On the side of a spray gun, this housing carries the screw spindle that sets how flat the spray is, and it closes the port against air at up to 6.8 bar. Inward from the port's face the body has a 10.2 mm recess 1.5 mm deep for an 8.5 x 1 O-ring, an M10 x 1 thread to 7.7 mm, and a 4 mm air passage centred 7 mm deep that should stay mostly open. The spindle has an M6 x 0.75 thread outward from the face and a 6.5 mm head inward from it with a 5 x 1 O-ring, moves 0.7 mm inward from a stop at the face, and turns a hollow knob whose rim, 12.6 mm inside, comes to 3.8 mm from the face and whose hub comes to 9.0 mm; 30,000 are needed yearly.

The knob hides nearly all of this part and sets its height. The 12 mm hexagon is 3.4 mm thick, 0.4 mm below the knob's rim at its lowest, and the 8.5 mm nose ends at 7.2 mm, clear of the hub. The nose gives the M6 x 0.75 thread its full 7.2 mm, so the spindle does not rock.

Inside, a 6.6 mm bore squeezes the spindle's O-ring by 20 %, which seals it and holds the setting by friction. The bore ends in a step level with the body's face, which stops the spindle from coming out. A 60° lead-in, 7.1 mm at the mouth, saves the ring in assembly.

The M10 x 1 thread stops at 6.2 mm and leaves 2.8 mm of the 4 mm air passage clear. Its relief squeezes the outer O-ring. The housing is turned from brass C360 hexagon bar and chromed.

The part in CadQuery (millimetres):

```python
"""Fan housing."""

from math import radians, tan
import cadquery as cq

FITTING = (10, 1)
M6F = (6, 0.75)
HOUSING_AF = 12
GLAND_BORE = 6.6
FAN_HEX_L = 3.4
FAN_NOSE, FAN_THREAD_L, FAN_STOP = 7.2, 6.2, 0
CONE = tan(radians(60))  # height over radius of a 60 degree cone


def turned(*points):
    """Revolves a half section of (r, z) points."""
    return cq.Workplane("XZ").polyline(points).close().revolve(360, (0, 0, 0), (0, 1, 0))


def stud(size, shoulder, tip):
    """An outside thread, with a relief at its shoulder and a chamfer at its tip."""
    d, pitch = size
    r, c = d / 2, 0.7 * pitch
    way = 1 if tip > shoulder else -1
    start = shoulder + 1.5 * pitch * way
    return turned((0, shoulder), (r - c, shoulder), (r - c, start), (r, start), (r, tip - way * c), (r - c, tip), (0, tip))


def hexagon(af, z0, z1):
    """A hexagon with chamfered corners; it is a piece's first feature."""
    r, c = af / 2 - 0.2, af / 10 + 0.2
    corners = turned((0, z0), (r, z0), (r + c, z0 + c / 2), (r + c, z1 - c / 2), (r, z1), (0, z1))
    return cq.Workplane("XY", origin=(0, 0, z0)).polygon(6, 2 * af / 3 ** 0.5).extrude(z1 - z0).intersect(corners)


LEAD_IN = 0.25  # for the O-ring
gland_r, tap_r = GLAND_BORE / 2, M6F[0] / 2

nose = cq.Workplane("XY").circle(8.5 / 2).extrude(FAN_NOSE).faces(">Z").edges().chamfer(0.3)

bore = turned(
    (0, -FAN_THREAD_L),
    (gland_r + LEAD_IN, -FAN_THREAD_L),
    (gland_r, -FAN_THREAD_L + LEAD_IN * CONE),
    (gland_r, FAN_STOP),
    (tap_r, FAN_STOP),
    (tap_r, FAN_NOSE),
    (0, FAN_NOSE),
)

housing = (
    hexagon(HOUSING_AF, 0, FAN_HEX_L)
    .union(nose)
    .union(stud(FITTING, 0, -FAN_THREAD_L))
    .cut(bore)
)

result = housing
```
